How stiffly a microscope's coarse focus knob turns depends on two wave washers. This part compresses them, and a fitter adjusts it by hand. It sits on a fixed brass bush between arm and knob. Positions are in mm along the knob's axis from the arm's middle plane.
- Arm's side: at 20.4.
- Bush: external thread M14 × 1 from 20.6 to 29.5, a 12.7 neck to 31, then a plain 14.96 diameter.
- Washers: nested, 15.2 bore, 22 outside, 1.15 high together when pressing with 70 N.
- They bear on the knob's clutch ring, whose face is at 33.5.
- The turning washers can drag on this part with 78 N mm. Its setting must hold, yet stay adjustable without harm to the bush's thread.
- Wiped with 70% ethanol.
- 2,000 a year.

The washers need a flat face 1.15 mm from the clutch ring, so the ring ends at 32.35. Its other end is at 21.5, about 1.1 mm off the arm, which leaves room to back it off.

The M14 thread is 7 mm long. Beyond it the bore opens to 15.4 mm and passes over the bush's 14.96 mm part, so the ring can reach the washers.

Drag from the washers, 70 × 0.12 × 9.3 = 78 N mm, could slowly turn the ring and change the setting. An M3 set screw, placed halfway along the thread, locks it. Its tip is nylon, so it grips the brass thread without marking it.

The outside is 28 mm. That backs the washers out to their 22 mm edge, gives fingers a hold, and makes a 7 mm wall in which the 6 mm screw sits 1 mm below the surface.

It is turned from 6061 and anodised black.

The part in build123d (millimetres):

```python
"""Tension ring."""

from collections import namedtuple
from build123d import *

X = Vector(1, 0, 0)
Z = Vector(0, 0, 1)
CUT = Mode.SUBTRACT
PITCH = {2: 0.4, 2.5: 0.45, 3: 0.5, 4: 0.7, 5: 0.8}
Bore = namedtuple("Bore", "at along d depth tap tap_depth sink ream flat", defaults=(0, 0, 0, 0, False))


def at(point, z=Z, x=None):
    return Plane(origin=point, x_dir=x, z_dir=z).location


def tapped(point, along, m, depth):
    return Bore(Vector(point), along, round(m - PITCH[m], 2), depth + 3 * PITCH[m], m, depth)


COARSE_Y = (33.5, 56)
TENSION_Z = COARSE_Y[0] - 1.15
TENSION_HOLES = [tapped((-14, 0, 25), X, 3, 8.5)]


def turned(z, outside, bore=(), edge=0.3):
    """A round piece from z upward. A step is (diameter, up to z), a cone (diameter, diameter, up to z). Square corners are broken."""
    def corners(steps):
        lows = [z, *(step[-1] for step in steps)]
        return [Vector(d / 2, h) for low, step in zip(lows, steps) for d, h in ((step[0], low), (step[-2], step[-1]))]

    top, inside = outside[-1][-1], corners(bore or [(0, outside[-1][-1])])
    ring = corners(outside) + inside[::-1]
    ring = [p for p, q in zip(ring, ring[1:] + ring[:1]) if p != q]
    points = []
    for before, p, after in zip(ring[-1:] + ring, ring, ring[1:] + ring[:1]):
        a, b = p - before, after - p
        square = edge and p.X and (p.Y in (z, top) or p not in inside) and a.normalized().cross(b.normalized()).Z > 0.999 and min(a.length, b.length) > 2.5 * edge
        points += [p - a.normalized() * edge, p + b.normalized() * edge] if square else [p]
    with BuildPart() as piece:
        with BuildSketch(Plane.XZ):
            Polygon(*points, align=None)
        revolve(axis=Axis.Z)
    return piece.part


def drill(holes):
    for h in holes:
        d = h.ream or h.d
        wide = h.tap or d
        steps = [(h.sink, wide, (h.sink - wide) / 2)] * bool(h.sink) + [(h.tap, h.tap_depth)] * bool(h.tap)
        add(at(h.at, h.along) * turned(-0.5, [(h.sink or wide, 0), *steps, (d, h.depth), (d, 0, h.depth + 0.3 * d * (not h.flat))], edge=0), mode=CUT)


blank = turned(21.5, [(28, TENSION_Z)], [(14, 28.5), (15.4, TENSION_Z)])
holes = TENSION_HOLES

with BuildPart() as piece:
    add(blank)
    drill(holes)

result = piece.part
```
